- Sprung landing leg for a hover aircraft: one piece from wheel to wheel.
- Datum: the middle of the crown, at half its thickness; y across, z up.
- Clamps hold it at y = ±170, each 30 wide, with an 8 mm dowel in the middle.
- Axles stand at z = −612. Their flanges, 64 across, seat on upright faces at y = ±986, with a 20 mm pilot and four M6 on a 48 circle.
- A backing plate, 70 high, lies inside each foot.
- Wheel centres are at y = ±1,065.
- A pinned tie rod joins the feet at axle height.
- Worst landing: 9.7 kN up and 2.4 kN sideways at each wheel, without yielding.
- Used outdoors. Four a year.

Strength decides the material. I take flat bar, 120 × 22 with rounded edges, with a section modulus of about 9,400 mm³. Without the tie rod, 9,700 × 895 / 9,400 gives 920 MPa at the clamp. With it I estimate 390, still to be tested. 7075-T6 yields at 500.

This temper cracks in tight bends, so the shape is built from wide ones: shoulders of 600 and ankles of 245 centre radius. The ankle's outer fibre stretches by 11 / 245 = 4.5%. Between them the legs fall straight at 42°.

The crown is flat for 230 to each side, past the clamps. Each foot has 39.6 mm of flat above the axle, where the backing plate needs 35.

The bar is rolled cold and drilled afterwards, so bending can't distort the holes. Rolling leaves stress in the bar, and the shoulders may take a slight set in the worst landing.

The model, in build123d:

```python
"""Bow. Its origin is the middle of the crown."""

from math import cos, radians, sin
from build123d import *

LEFT, RIGHT = SIDES = (-1, 1)
CLEAR = {3: 3.4, 4: 4.5, 5: 5.5, 6: 6.6, 8: 9, 10: 11}  # ISO 273 clearance holes
CLOSE_M8 = 8.4  # ISO 273, fine series


def bolt_circle(d, count, first=0):
    return [(d / 2 * cos(a), d / 2 * sin(a)) for a in (radians(first + 360 * k / count) for k in range(count))]


FRAME_Y = 140
TUBE = 40
FRAME_OUT = FRAME_Y + TUBE / 2
TRACK = 2130
BOW_WIDTH, BOW, BOW_EDGE = 120, 22, 6
BOW_RISE, BOW_FLAT, BOW_LEG, BOW_DROP, BOW_TOE = 612, 230, 353, 42, 45
BOW_SHOULDER, BOW_ANKLE = 600, 245  # the hard bar is bent cold, so the ankles are wide: over ten thicknesses inside
BOW_HALF = BOW_FLAT + BOW_ANKLE + (BOW_SHOULDER - BOW_ANKLE) * sin(radians(BOW_DROP)) + BOW_LEG * cos(radians(BOW_DROP))
BOW_FOOT = BOW_RISE + BOW_TOE - BOW_SHOULDER + (BOW_SHOULDER - BOW_ANKLE) * cos(radians(BOW_DROP)) - BOW_LEG * sin(radians(BOW_DROP))
GEAR_SADDLE = 20
CAP_Y = FRAME_OUT + GEAR_SADDLE / 2
AXLE_BOLTS = bolt_circle(48, 4, 45)
AXLE_PILOT = 20

with BuildPart() as bow:
    with BuildLine(Plane.YZ):
        crown = Line((0, 0), (BOW_FLAT, 0))
        shoulder = JernArc(crown @ 1, crown % 1, BOW_SHOULDER, -BOW_DROP)
        leg = PolarLine(shoulder @ 1, BOW_LEG, -BOW_DROP)
        ankle = JernArc(leg @ 1, leg % 1, BOW_ANKLE, BOW_DROP - 90)
        PolarLine(ankle @ 1, BOW_FOOT, -90)
        mirror(about=Plane.XZ)
    with BuildSketch(Plane((0, -BOW_HALF, -BOW_RISE - BOW_TOE))):
        RectangleRounded(BOW_WIDTH, BOW, BOW_EDGE)
    sweep()
    with Locations([(0, side * CAP_Y) for side in SIDES]):
        Hole(CLOSE_M8 / 2)
    with BuildSketch(Plane.XZ.shift_origin((0, 0, -BOW_RISE))):
        Circle(AXLE_PILOT / 2)
        with Locations(AXLE_BOLTS):
            Circle(CLEAR[6] / 2)
    extrude(amount=TRACK / 2, both=True, mode=Mode.SUBTRACT)

result = bow.part
```
